Where the power cable enters a servo motor's terminal cap, a small plate has to press the rubber grommet home and keep it there. A ferrule inside the cap takes any pull on the cable, so the plate carries only the squeeze.

Origin at the lower edge of the cap's sloping face, y up the slope, z outward:
- Grommet: 8.6 across, at (0, 9), standing 0.25 proud of the face before it is squeezed. The cable through it is 6 mm.
- Cap: pilot holes 2.1 wide and 5.6 deep at (±9.2, 8.6), for 2.5 mm plastic screws.
- The face slopes 55°, starting 2 above the motor's top. The plate should carry on the cap's outer skin: 34.5 wide at the motor's top, an upright front with R2 corners, and a dome of R42 whose top is 16.2 above the motor and 12.5 behind the front. The skin's walls lean in by 1.5° as draft, and meet the dome in an edge of R1.

Jets of water and about 100 °C; it must not feed a fire. 50,000 a year.

The skin it continues is curved on several sides, so the plate is moulded, parted at its flat back. PBT with 30 % glass, flame-retardant, stays stiff when warm and keeps the grommet pressed.

It is 3 thick. The back is plain and closes flat on the cap, so the grommet is always pushed in by its full 0.25, whatever the screws' torque. The cable hole is 6.3, widening to 6.5 outward as draft; it clears the jacket but covers the grommet's rim.

Two 2.9 holes with 5 mm countersinks sink the heads. Screws 8 long then reach 5 into the pilots.

At the lower edge the upright front and the slope would meet in a feather edge, which would fill badly and chip. The plate therefore starts 0.86 up the slope, where it is already 0.5 thick, and a lip on the cap fills the corner below it. The outer edges are rounded 0.5.

The model, in build123d:

```python
"""Power clamp plate."""

from collections import namedtuple
from functools import cache
from math import cos, radians, sin, tan
from build123d import *

M25_CLEAR = 2.9
DRAFT_IN = 3
CAST_R = 0.8
Cap = namedtuple("Cap", "z width length wall apex apex_y dome_r slope seam_z plate_t cable_s screw_x screw_s hold_x hold_y hold_d sink_d seat foot_r thread")
POWER_CAP = Cap(z=61.5, width=34.5, length=30, wall=2, apex=16.2, apex_y=-2.5, dome_r=42, slope=55, seam_z=2, plate_t=3,
                cable_s=9, screw_x=9.2, screw_s=8.6, hold_x=13.3, hold_y=-0.5, hold_d=M25_CLEAR, sink_d=5.4, seat=5, foot_r=2.6, thread=3.7)
CAP_CORNER_R, CAP_EDGE_R, CAP_DRAFT = 2, 1, 1.5
CLAMP_SINK_D = 5
PLATE_LAND = 0.6
CABLE_HOLE_D = 6.3


def slope(angle):
    return tan(radians(angle))


def bore_section(points, rounded=()):
    """The room between a profile and the axis. rounded: the numbers of the points that get a casting's radius."""
    with BuildSketch(Plane.XZ) as sketch:
        Polygon((0, points[0][1]), *points, (0, points[-1][1]), align=None)
        for k in rounded:
            fillet(sketch.vertices().sort_by_distance(points[k])[0], CAST_R)
    return sketch.sketch


def drafted(sketch, amount, angle):
    """A sketch extruded with draft: it narrows as it goes, or widens at a negative angle."""
    solids = []
    for region in sketch.faces():
        plane = Plane(region)
        with BuildPart() as part:
            extrude(region, amount=amount)
            draft([face for face in part.faces() if abs(face.normal_at().dot(plane.z_dir)) < 0.5], plane, angle if amount > 0 else -angle)
        solids.append(part.solid())
    return solids


def drilled(plane, places, d, depth, sink=0):
    """Holes that go down from a plane, with a chamfered mouth of diameter sink."""
    mouth = [(sink / 2, 0), (d / 2, (d - sink) / 2)] if sink else [(d / 2, 0)]
    tool = Solid.revolve(bore_section([*mouth, (d / 2, -depth)]).face(), 360, Axis.Z)
    return [tool.moved(plane.location * Pos(x, y)) for x, y in places]


def seam(cap):
    """The sloping face between cap and clamp plate; its y runs up the slope, its z along the cable."""
    return Plane((0, -cap.length / 2, cap.seam_z), x_dir=(1, 0, 0), z_dir=(0, -sin(radians(cap.slope)), cos(radians(cap.slope))))


def clamp_screws(cap):
    return [(cap.screw_x, cap.screw_s), (-cap.screw_x, cap.screw_s)]


def cap_plan(cap, inset=0.0):
    with BuildSketch() as sketch:
        RectangleRounded(cap.width - 2 * inset, cap.length - 2 * inset, max(CAP_CORNER_R - inset, 0.8))
    return sketch.sketch


@cache
def cap_skin(cap, inset=0.0):
    """Cap and clamp plate as one body; with an inset, the room inside."""
    with BuildPart() as part:
        add(drafted(cap_plan(cap, inset), cap.apex, CAP_DRAFT))
        with Locations((0, cap.apex_y, cap.apex - cap.dome_r)):
            Sphere(cap.dome_r - inset, rotation=(0, 90, 0), mode=Mode.INTERSECT)
        if not inset:
            fillet(part.faces().filter_by(GeomType.SPHERE).edges(), CAP_EDGE_R)
    return part.part


def plate_room(cap):
    """All that lies in front of the seam, above a lip that spares the plate a feather edge; z = 0 is the seam."""
    foot = PLATE_LAND * slope(cap.slope)
    with BuildPart() as part:
        with BuildSketch(Plane.YZ):
            Polygon((foot, 0), (cap.length, 0), (cap.length, cap.length), (foot + cap.length * slope(DRAFT_IN), cap.length), align=None)
        extrude(amount=cap.width, both=True)
    return part.part


cap = POWER_CAP

with BuildPart() as part:
    add(cap_skin(cap).moved(seam(cap).location.inverse()))
    split(bisect_by=Plane.XY.offset(cap.plate_t), keep=Keep.BOTTOM)
    fillet(part.faces().sort_by(Axis.Z)[-1].edges(), 0.5)
    add(plate_room(cap), mode=Mode.INTERSECT)
    with Locations((0, cap.cable_s, 0)):
        Cone(CABLE_HOLE_D / 2, CABLE_HOLE_D / 2 + 0.1, cap.plate_t, align=(Align.CENTER, Align.CENTER, Align.MIN), mode=Mode.SUBTRACT)
    add(drilled(Plane.XY.offset(cap.plate_t), clamp_screws(cap), M25_CLEAR, cap.plate_t, CLAMP_SINK_D), mode=Mode.SUBTRACT)

result = part.part
```
